A high-voltage cable leaves the top of an X-ray tube's support and swings with the tube. Something must take its pull, so that the plug at the tube doesn't.

Datum: the tube's swivel axis at the support plate's front face; x to the right, y up, z forward.

- Support plate: M6 threads at (−170, 44) and (−100, 44).
- Cable: 16 mm thick, runs upward through (x −106, z 143) in a slit rubber grommet for a 25 mm hole. Its 52 mm plugs are already on.
- A cover encloses the part. Inside, its top is at y = 76 at the plate and y = 70 at z = 143. Its left side runs through (x, z) = (−203, 27), (−182, 130) and (−89, 194).
- The swivel's housing starts at x = −73.
- Load: a tug of 100 N upward on the cable.
- 200 a year.

The plugs can't pass a 25 mm hole, so the cable must go in sideways. An 18 mm slot therefore runs from the hole to the right edge; the 16 mm cable slides in, and the grommet then fills the hole.

The grommet keeps the cable off the sheet's edge, but holds it by friction alone, and the slot leaves a quarter of the hole's rim open: a tug of 100 N could draw the cable through to the plug. So a bought two-piece shaft collar of aluminium, with a bore of 15 mm, 34 mm outside and 13 mm wide, is screwed tight round the cable under the grommet, once the cable lies in its hole. It can't pass the hole, and so brings the tug to the leg. Its bore is 1 mm less than the cable, so that the halves grip before they meet. At a friction of 0.3 each half must press with 100 / (2 × 0.3) = 167 N, which its two screws give with ease; on the cable's sheath that is only 0.9 MPa.

The part is a single-bend angle of 3 mm S235, laser-cut and folded. The foot lies on the support plate with two 6.6 mm holes. The leg stands at y = 65, under the cover's top, and reaches 171 mm forward, 28 mm past the hole's centre.

A tug of 100 N, 143 mm out, bends the leg with 14 N m. At its full width of 104 mm that is about 92 MPa, and the leg gives about 2 mm at the hole. At its front edge, where the cover is closest, it gives about 2.6 mm, less than the 4 mm up to the cover. A narrower leg would come closer to both limits.

The front left corner is cut at a slant, because the cover tapers there. The bend's inner radius equals the sheet's thickness.

The part in OpenSCAD (millimetres):

```openscad
// Outlet bracket. Takes the pull of the cathode's cable, which is laid in from the side.
//
// The axes point as in the brief, but the brief's datum lies at (870, 0, 403) here.

$fn = 96;
eps = 0.01;

CLEAR = 6.6;  // M6
BLOCK_H = 45;
ARM_Z = 215;
ARM_DEPTH = 120;
PAD_T = 8;
SLIDE_Z = ARM_Z + ARM_DEPTH + PAD_T + BLOCK_H;
SLIDE_T = 15;
HOSE_INLET = [730, 478];
CABLE_OUTLET = [764, 546];
OUTLET_D = [36, 25];
OUTLET_SLOT = 18;
HOSE_BRACKET_X = [686, 790];
HOSE_BRACKET_Y = 65;
HOSE_BRACKET_T = 3;
HOSE_BRACKET_SCREWS = [for (x = [700, 770]) [x, 44]];
SWIVEL_Z = SLIDE_Z + SLIDE_T;

// Points on an arc about c, from angle a0 to a1
function arc(c, r, a0, a1) =
    let (n = ceil(abs(a1 - a0) * $fn / 360))
    [for (i = [0:n]) let (a = a0 + (a1 - a0) * i / n) c + r * [cos(a), sin(a)]];

// Extrudes a sketch in (x, z) from y0 to y1
module slab(y0, y1) {
    translate([0, y1, 0])
        rotate([90, 0, 0])
            linear_extrude(y1 - y0)
                children();
}

// The folded section, in (y, z)
module fold(toe, top) {
    t = HOSE_BRACKET_T;
    outer = HOSE_BRACKET_Y;
    inner = outer - t;
    bend = [outer - 2 * t, SWIVEL_Z + 2 * t];
    polygon(concat(
        [[toe, SWIVEL_Z]],
        arc(bend, 2 * t, -90, 0),
        [[outer, top + 1], [inner, top + 1]],
        arc(bend, t, 0, -90),
        [[toe, SWIVEL_Z + t]]
    ));
}

// The leg's outline, in (x, z)
module leg_outline(top) {
    x0 = HOSE_BRACKET_X[0];
    x1 = HOSE_BRACKET_X[1];
    r = 12;
    shoulder_x = CABLE_OUTLET[0] - 12;
    shoulder_z = HOSE_INLET[1] + 40;
    slope = atan2(top - shoulder_z, shoulder_x - x0);
    polygon(concat(
        [[x0, SWIVEL_Z - 1], [x1, SWIVEL_Z - 1]],
        arc([x1 - 6, top - 6], 6, 0, 90),
        arc([shoulder_x + r * tan(slope / 2), top - r], r, 90, 90 + slope),
        arc([x0 + r, shoulder_z - r * tan((90 - slope) / 2)], r, 90 + slope, 180)
    ));
}

// A folded angle on the support plate: its leg stands under the cover's top, and its foot reaches in to y = toe.
module cable_bracket(toe) {
    top = CABLE_OUTLET[1] + 28;
    difference() {
        intersection() {
            translate([HOSE_BRACKET_X[0] - 1, 0, 0])
                rotate([90, 0, 90])
                    linear_extrude(HOSE_BRACKET_X[1] - HOSE_BRACKET_X[0] + 2)
                        fold(toe, top);
            slab(0, HOSE_BRACKET_Y + 1)
                leg_outline(top);
        }
        for (p = HOSE_BRACKET_SCREWS)
            translate([p[0], p[1], SWIVEL_Z - eps])
                cylinder(d = CLEAR, h = HOSE_BRACKET_T + 2 * eps);
    }
}

difference() {
    cable_bracket(28);
    // A two-piece shaft collar of 34 grips the cable under the leg: it can't pass the hole, and so takes the pull
    slab(HOSE_BRACKET_Y - HOSE_BRACKET_T - eps, HOSE_BRACKET_Y + eps) {
        translate(CABLE_OUTLET)
            circle(d = OUTLET_D[1]);
        hull()
            for (x = [CABLE_OUTLET[0], HOSE_BRACKET_X[1]])
                translate([x, CABLE_OUTLET[1]])
                    circle(d = OUTLET_SLOT);
    }
}
```
